We need the starboard side frame of a small underwater vehicle: skid, bumper and carrying handle in one. 5 a year.

Datum: X forward from amidships, Z up from the ground; all panels meet the inner face.
- Deck, 12 mm thick, underside at Z 158. Tongues 4 mm proud at X -182, -52, 109 and 172, lengths 24, 20, 24 and 24. From X -28 to 80 its edge is cut back 34 mm from this part, to make room for the hand.
- Three beams, 12 mm thick, underside at Z 8. Tongues 26 long, 4 proud, at X -75, 75 and 192.
- A bulkhead butts on at X -180, screw at Z 16.
- One M5 countersunk screw enters the middle of each tongue from outboard.
- A float rests on the top edge at Z 180, from X 80 to 180.
- A cylinder 60 across and 344 long, centred at X 0, Z 62, is lifted 16 mm and drawn out sideways through this part.
- Two cable clips for 5 mm holes stand on the lower rail at X ±140.

Lifting puts 200 N on the handle, jerk included. Pool, lake and sea water; it gets dropped on concrete.

Polypropylene suits this job: it does not corrode, takes knocks and, at 0.9 kg/litre, floats. Five a year means routing from 25 mm sheet, from both faces.

The outline is 498 x 180 mm with rounded corners. A window 416 mm long, from Z 32 to 150, passes the 344 mm cylinder with 36 mm to spare at each end. It leaves a top rail 30 high and 25 thick, which a hand can close round. With 200 N at mid-span and fixed ends, 200 × 416 / 8 = 10,400 N mm gives about 3 MPa.

All outer and window edges are rounded to 4 mm for hands and for dragging over concrete.

The mortises are 4.5 deep for 4 mm tongues, so the panels seat on the face. They are 12.5 wide, and their round ends lie beyond the tongues, so the tongues keep square corners. Eight 5.5 mm holes are countersunk 11.4 mm, which keeps the screw heads below the surface. Two 5 mm holes run down through the lower rail for the clips.

The part in build123d (millimetres):

```python
"""Starboard frame, drawn lying on its inner face: X points forward, Y is the brief's Z, and Z runs outboard from the inner face."""

from collections import namedtuple
from build123d import *

SIDES = (-1, 1)
Bore = namedtuple("Bore", "at along d depth sink", defaults=(0,))
UP, DOWN = (0, 0, 1), (0, 0, -1)
ON = (Align.CENTER, Align.CENTER, Align.MIN)
SHEET = 12
DECK_TOP = 170
DECK_LOW = DECK_TOP - SHEET
FRAME_T = 25
FRAME_H = 180
FRAME_EDGE = 4
FRAME_OUTLINE = [(-248, 0, 45), (250, 0, 35), (250, FRAME_H, 55), (-248, FRAME_H, 12)]
SILL, LINTEL = 32, 150
FRAME_WINDOW = [(-208, SILL, 22), (208, SILL, 10), (208, LINTEL, 24), (-208, LINTEL, 8)]
MORTISE_DEEP = 4.5
TONGUE_PLAY = 0.5
DECK_TONGUES = [(-182, 24), (-52, 20), (109, 24), (172, 24)]  # middle and length, each with a screw
BEAM_X = 75
BEAM_LOW = 8
BEAM_TONGUE = 26
BOW_BEAM_X = 192
BEAMS = (-BEAM_X, BEAM_X, BOW_BEAM_X)
BULKHEAD_X = -174
BULKHEAD_BOLT_Z = 16
BOLT_HOLE = 5.5
BOLT_SINK = 11.4
CLIP_STUD = 5
SILL_CLIP_X = 140
BULKHEAD_MID = BULKHEAD_X - SHEET / 2
SIDE_BOLTS = [*((x, DECK_LOW + SHEET / 2, UP) for x, _ in DECK_TONGUES), *((x, BEAM_LOW + SHEET / 2, UP) for x in BEAMS),
              (BULKHEAD_MID, BULKHEAD_BOLT_Z, (1, 0, 0))]


def outline(corners):
    """A flat shape through corners (x, y) or (x, y, radius)."""
    turning = sum(a[0] * b[1] - b[0] * a[1] for a, b in zip(corners, [*corners[1:], corners[0]]))
    with BuildSketch() as shape:
        Polygon(*[c[:2] for c in corners[::1 if turning > 0 else -1]], align=None)
        for x, y, radius in (c for c in corners if len(c) > 2):
            fillet(shape.vertices().sort_by_distance((x, y, 0))[0], radius)
    return shape.sketch


def drill(*holes):
    """Cuts holes, with their countersinks, into the part that is being built."""
    for size in dict.fromkeys(hole[2:] for hole in holes):
        d, depth, sink = size
        with Locations([Plane(hole.at, z_dir=hole.along) for hole in holes if hole[2:] == size]):
            Cylinder(d / 2, depth, align=ON, mode=Mode.SUBTRACT)
            if sink:
                Cone(sink / 2, 0, sink / 2, align=ON, mode=Mode.SUBTRACT)


def through(points, d, sink=0, top=SHEET):
    return [Bore((x, y, top), DOWN, d, top, sink) for x, y in points]


def side_frame_plan():
    with BuildSketch() as plan:
        add(outline(FRAME_OUTLINE))
        add(outline(FRAME_WINDOW), mode=Mode.SUBTRACT)
    return plan.sketch


def mortise_plan():
    with BuildSketch() as plan:
        for x, length in DECK_TONGUES:
            with Locations((x, DECK_LOW + SHEET / 2)):
                SlotCenterToCenter(length + TONGUE_PLAY, SHEET + TONGUE_PLAY)
        with Locations([(x, BEAM_LOW + SHEET / 2) for x in BEAMS]):
            SlotCenterToCenter(BEAM_TONGUE + TONGUE_PLAY, SHEET + TONGUE_PLAY)
    return plan.sketch


FRAME_HOLES = through([(x, z) for x, z, _ in SIDE_BOLTS], BOLT_HOLE, BOLT_SINK, FRAME_T)
SILL_HOLES = [Bore((end * SILL_CLIP_X, 0, FRAME_T / 2), (0, 1, 0), CLIP_STUD, SILL + 1) for end in SIDES]

with BuildPart() as frame:
    extrude(side_frame_plan(), FRAME_T)
    fillet(frame.edges().filter_by(Plane.XY), FRAME_EDGE)
    extrude(mortise_plan(), MORTISE_DEEP, mode=Mode.SUBTRACT)
    drill(*FRAME_HOLES, *SILL_HOLES)

result = frame.part
```
